Both legs of a small walking toy swing on one shaft through the pelvis. Design that shaft. All distances are from its middle.

- The pelvis is split along the shaft's axis. Its flanks hold the shaft in 5.04 mm seats, from 15.3 to 18.3 mm on each side.
- A rib in the pelvis, 2.8 to 4.4 mm below the axis, has a slot 2.2 mm wide at the middle. Only this slot can place the shaft endways.
- Each leg has a 5.1 mm bore and fills 18.5 to 40.7 mm. It slides on from its side and must then stay on.
- A cap closes over each end at 43 mm.
- Each leg swings 18.5° both ways, once or twice a second.
- Worst load: a child leans on the toy, and each leg pushes up with 25 N at 36 mm.
- One per toy, 200,000 a year.

The load sets the material. The moment at the pelvis is 25 × (36 − 18.3) = 443 N·mm. A 5 mm section has a modulus of 12.3 mm³, so the stress is 36 MPa. Steel carries that for good, while a plastic shaft would creep and splay the legs.

The slot at the middle calls for a collar, 7.5 mm across and 2 mm wide, which dips about 1 mm into the rib. Turning it from 7.5 mm bar would cut away more than half the metal, so the shaft is cold headed from wire and the collar upset in the same run.

Each end has a groove 3.2 mm across and 0.64 mm wide for a standard E-clip, just outside the leg. The lathe cuts it afterwards. The groove lies outboard of the leg's load, so it weakens nothing that bends. The shaft is 85 mm long and ends 0.5 mm inside the caps.

The model, in FreeCAD:

```python
"""Hip shaft."""

import FreeCAD as App
import Part
from FreeCAD import Vector

CLIPS = {3.2: (7, 0.6), 1.9: (4.5, 0.5)}  # E-clips DIN 6799 by their groove: diameter and thickness
LEFT, RIGHT = 1, -1
THIGH_X = 31.5
SHAFT_D, SHAFT_GROOVE, SHAFT_COLLAR, CLIP_Z = 5, 3.2, (7.5, 2), 9.2  # hip shaft, with grooves for E-clips DIN 6799 3.2
CLIP_T = CLIPS[SHAFT_GROOVE][1]
CLIP_GROOVES = [(side * (THIGH_X + CLIP_Z + 0.1 + CLIP_T / 2), CLIP_T + 0.04, SHAFT_GROOVE) for side in (LEFT, RIGHT)]
HIP_SHAFT_LONG = 2 * (THIGH_X + CLIP_Z + 1.8)
HIP_SHAFT = [(-HIP_SHAFT_LONG / 2, SHAFT_D), (-SHAFT_COLLAR[1] / 2, SHAFT_COLLAR[0]), (SHAFT_COLLAR[1] / 2, SHAFT_D)]  # where each step begins, and its diameter


def turned(profile):
    """A solid of revolution about Z; the profile is (along, radius)."""
    points = [Vector(r, 0, a) for a, r in profile]
    face = Part.Face(Part.makePolygon(points + points[:1]))
    return face.revolve(Vector(0, 0, 0), Vector(0, 0, 1), 360)


def shaft_profile(steps):
    """Half the section of a steel shaft with chamfered ends, centred on its origin; each step is where it begins, and its diameter."""
    (start, first), last = steps[0], steps[-1][1]
    shoulders = [point for (_, before), (z, d) in zip(steps, steps[1:]) for point in ((z, before / 2), (z, d / 2))]
    return [(start, 0), (start, first / 2 - 0.3), (start + 0.3, first / 2), *shoulders, (-start - 0.3, last / 2), (-start, last / 2 - 0.3), (-start, 0)]


shaft = turned(shaft_profile(HIP_SHAFT))
for z, wide, d in CLIP_GROOVES:
    base = Vector(0, 0, z - wide / 2)
    ring = Part.makeCylinder(2 * d, wide, base).cut(Part.makeCylinder(d / 2, wide, base))
    shaft = shaft.cut(ring)

result = shaft
Part.show(result)
```
